A flat steel bar, 30 x 5 mm, slides upright beside a switch's side plate and blocks one shaft until another has opened. It needs a guide on that plate, 40 a year. With the plate's outer face as datum, the bar's middle plane lies 21 mm out, with its 30 mm width parallel to the plate. It travels 85 mm. Measured from the lower shaft's axis, the guide may use heights from 135 to 360 mm; below and above that, the shafts' cranks swing 24 to 34 mm out from the plate. The plate's flat ends 10 mm behind the bar's centre line. A post's foot stands 28.7 mm behind that line, 270 mm up, and a spring's coils begin 40 mm out from the plate. A blocked hand lever presses 1460 N down the bar, and friction can push its head sideways with about 220 N.

The guide has to hold the bar upright at two places well apart. A U of 4 mm S235 gives both from one strip: it is laser-cut, bent twice, welded on and zinc-plated.

The two ears are 190 mm apart over their outer faces. That long base keeps the bar from tilting when friction pushes its head. Each ear has a slot of 30.3 x 5.3 mm, so the bar has 0.3 mm of play both ways. The slots are cut in the flat blank, so no machining follows.

The ears reach 33 mm out, which leaves 9 mm of steel beyond the slot and 7 mm to the spring. The strip is 52 mm wide. That leaves 11 mm beside the slot and still passes the post's foot by 2.7 mm.

About half the back stands past the plate's edge. It overlaps the flat by 16 mm, over the full height, and is welded there.

The model, in OpenSCAD:

```openscad
// Interlock guide. Welded to the side plate's outer face, on x = 0, it reaches out toward -x; the bar slides through both ears.
// z is the height from the ground, with the lower shaft's axis at z = 850; the bar's centre line is on y = 0.

$fn = 96;
eps = 0.01;

BEND = 5;  // inside radius
CHEEK_X = 380;
CHEEK_T = 4;
BLADE_W = 30;
CRANK_T = 10;
CRANK_HUB = 30;
ROD_T = 5;
CRANK_X = CHEEK_X + 4;
ROD_X = CRANK_X + CRANK_HUB - CRANK_T - 3;
INTERLOCK_GUIDE = [33, 52];
INTERLOCK_GUIDE_Z = [1000, 1190];
INTERLOCK_GUIDE_PLAY = 0.3;

reach = INTERLOCK_GUIDE[0];
w = INTERLOCK_GUIDE[1];
low = INTERLOCK_GUIDE_Z[0];
high = INTERLOCK_GUIDE_Z[1];

// The area within one face of the bent sheet: r is that face's bend radius, back its overrun at the open side.
module within(r, back = 0) {
    middle = BEND + CHEEK_T;  // bend centres, from the outer faces
    hull() {
        for (z = [low + middle, high - middle])
            translate([-middle, z]) circle(r);
        translate([-reach - back, low + middle - r])
            square([reach + back - middle, high - low - 2 * (middle - r)]);
    }
}

// The section of bent sheet, x across and z up.
module strip() {
    difference() {
        within(BEND + CHEEK_T);
        within(BEND, eps);
    }
}

difference() {
    rotate([90, 0, 0])
        linear_extrude(w, center = true)
            strip();
    translate([CHEEK_X - ROD_X, 0, (low + high) / 2])
        cube([ROD_T + INTERLOCK_GUIDE_PLAY, BLADE_W + INTERLOCK_GUIDE_PLAY, high - low + 2 * eps], center = true);
}
```
